This rail ties two bulkheads of a cleaning robot together at the top right and carries the lid's hinges. Dimensions are x out from the centreline, y back from the front, z from the floor.

- Bulkhead flanges: tops at z 775, M5 threads at x 211, y 274 and 682.
- Two hinge feet, x 207 to 243, sit on top. Each has two M5 screws at x 215: y 360 and 420, y 600 and 660.
- The side cover's inner face is at x 267. It needs M4 threads at z 765, y 340, 468 and 596.
- A plastic bracket hangs below, on 3.5 mm tapping screws at x 249, y 252 and 278.
- Tank necks reach out to x 196.

A 100 N lean on the open lid tips the hinges outwards with 55 N m in all, or 490 N on each hinge screw. Damp air. 200 a year.

All the fixings lie in two planes, one level and one upright, so an angle of 4 mm S235 sheet does the job: laser-cut, bent once and powder-coated.

The level strip spans x 202 to 259 at its flat, 6 mm clear of the tank necks. It runs from y 242 to 692 to cover both bulkheads and the bracket. The lip turns down to z 748 with its outer face at x 267, flat against the side cover.

A thread cut in the sheet must stay free of powder, and would rust in damp air, so stainless clinch nuts are pressed in: three M4 in the lip and four M5 under the hinge feet. Screws to the bulkheads get 5.5 mm holes, and the bracket's 3.9 mm. The lip's holes end 3.3 mm from the bend, less than the sheet's thickness, so they are cut small and drilled to 5.4 mm after bending.

The lean on the lid is the hard case. About half of the 55 N m runs to each end as twist, and an open angle resists twist poorly. Ahead of y 319, where the lip stops, only the strip is left to carry it. In 3 mm sheet it would be 59 mm wide, and 27.5 N m would give a shear of 3 x 27,500 / (59 x 3²) = 155 MPa. S235 yields at about 136, so the rail would take a lasting set. The sheet is therefore 4 mm, with the extra on top of the strip and inside the lip. Its wider bend leaves a strip of 57 mm, and the shear is 3 x 27,500 / (57 x 4²) = 90 MPa.

This asks something of the neighbours. The screws to the side cover grow from M4 x 8 to M4 x 10, and those to the bulkheads from M5 x 8 to M5 x 10. The hinge feet are still 5 mm thick; their designer is asked to have them milled underneath to 4, so that the lid keeps its height. The three cable tie mounts under the strip's outer edge must move 2 mm inward, clear of the bend.
 A lean test must still show that the front end holds without a lasting set.

The part in CadQuery (millimetres):

```python
"""Right rail. The robot's right side lies at negative x here."""

import math
import cadquery as cq

WALL = 3
HALF = 270
SEAM_LID = 309
SHEET = 4  # this rail's own: 3 mm would yield ahead of the lip when someone leans on the lid
FRONT_WALL = 256
REAR_WALL = 702
WALL_TOP = 775
RAIL_FROM, RAIL_TO, RAIL_X, RAIL_TOP = 242, 692, 202, WALL_TOP + SHEET
CLINCH = {4: (5.4, 7.9, 2), 5: (6.4, 8.7, 2), 6: (8.7, 11, 4)}  # self-clinching nuts: hole, body, height
HINGE_X = -254
HINGE_YS = (390, 630)
HINGE_FOOT = (11, 47, 76, 4)  # its outer and inner edge from the pin, length, thickness once milled underneath

TOP_SCREWS = [(y, 765) for y in (340, 468, 596)]
RAIL_SCREWS = [(-211, y) for y in (FRONT_WALL + 18, REAR_WALL - 20)]
BRACKET_SCREWS = [(-249, 252), (-249, 278)]
HINGE_BASE = [(HINGE_X + HINGE_FOOT[1] - 8, y + dy) for y in HINGE_YS for dy in (-30, 30)]

root = HALF - WALL - 2 * SHEET

plate = (
    cq.Workplane("XY", origin=(0, 0, WALL_TOP))
    .polyline([
        (-RAIL_X, RAIL_FROM),
        (-root + 6, RAIL_FROM),
        (-root, RAIL_FROM + 20),
        (-root, RAIL_TO),
        (-RAIL_X, RAIL_TO),
    ])
    .close()
    .extrude(SHEET)
    .edges("|Z")
    .fillet(3)
)

# A bend of radius SHEET and its straight leg, down from the plate's outer edge
leg = 23
bend_z = WALL_TOP - SHEET
s = math.sqrt(0.5)
flange = (
    cq.Workplane("XZ", origin=(0, RAIL_TO - 4, 0))
    .moveTo(-root, WALL_TOP)
    .lineTo(-root, RAIL_TOP)
    .threePointArc((-root - 2 * SHEET * s, bend_z + 2 * SHEET * s), (-root - 2 * SHEET, bend_z))
    .lineTo(-root - 2 * SHEET, bend_z - leg)
    .lineTo(-root - SHEET, bend_z - leg)
    .lineTo(-root - SHEET, bend_z)
    .threePointArc((-root - SHEET * s, bend_z + SHEET * s), (-root, WALL_TOP))
    .close()
    .extrude(RAIL_TO - 4 - (SEAM_LID + 10))
)

top_screw_holes = (
    cq.Workplane("YZ", origin=(-HALF, 0, 0))
    .pushPoints(TOP_SCREWS)
    .circle(CLINCH[4][0] / 2)
    .extrude(16)
)

rail = plate.union(flange).cut(top_screw_holes)

for points, d in ((RAIL_SCREWS, 5.5), (BRACKET_SCREWS, 3.9), (HINGE_BASE, CLINCH[5][0])):
    rail = rail.faces(">Z").workplane(origin=(0, 0, RAIL_TOP)).pushPoints(points).hole(d)

result = rail
```
